A support leg in an ultra-high vacuum instrument comes in two halves, so that its length can settle in the assembly jig. This part bridges the halves and is fixed last.

- Both halves are 4 mm tubes on one axis, with a 1 mm bore. Their ends face each other across a nominal 4 mm gap.
- The gap and both bores must pump out freely.
- The leg's axis is 27 mm from the instrument's axis, and the instrument slides through a 63 mm bore.
- Load: 70 N along the leg and 5 N across it.
- Bake at 250 °C, vacuum 1e-10 mbar.
- Quantity: 60 a year.

A plain sliding sleeve takes up whatever gap the jig leaves, and it can be welded to both halves afterwards. I turn it from 316L bar with a 4.1 mm bore, which slides on the 4 mm tubes.

It is 35 mm long, so each half is held over 15.5 mm at the nominal gap. One 2 mm hole drilled through the wall at mid-length opens into the gap and vents both bores.

The body is 5.6 mm across. Its weakest section is at the vent: 11.4 - 1.5 = 9.9 mm², which carries 70 N at 7 MPa. A rim 6.3 mm across and 3 mm long finishes one end. At 27 + 3.15 = 30.15 mm from the instrument's axis, it clears the 31.5 mm port radius.

The model, in CadQuery:

```python
"""Strut sleeve."""

import cadquery as cq

BREAK = 0.3
LEG_HOLE = 4.1
SLEEVE_D = 5.6
SLEEVE_L = 35
SLEEVE_VENT = 2
SLEEVE_RIM_D = 6.3
SLEEVE_RIM_L = 3

vent = (
    cq.Workplane("YZ", origin=(0, 0, SLEEVE_L / 2))
    .circle(SLEEVE_VENT / 2)
    .extrude(SLEEVE_D)
)

sleeve = (
    cq.Workplane("XY")
    .circle(SLEEVE_D / 2)
    .extrude(SLEEVE_L)
    .faces(">Z")
    .workplane()
    .circle(SLEEVE_RIM_D / 2)
    .extrude(-SLEEVE_RIM_L)
    .faces(">Z")
    .edges()
    .chamfer(BREAK)
    .faces(">Z")
    .workplane()
    .hole(LEG_HOLE)
    .cut(vent)
)

result = sleeve
```
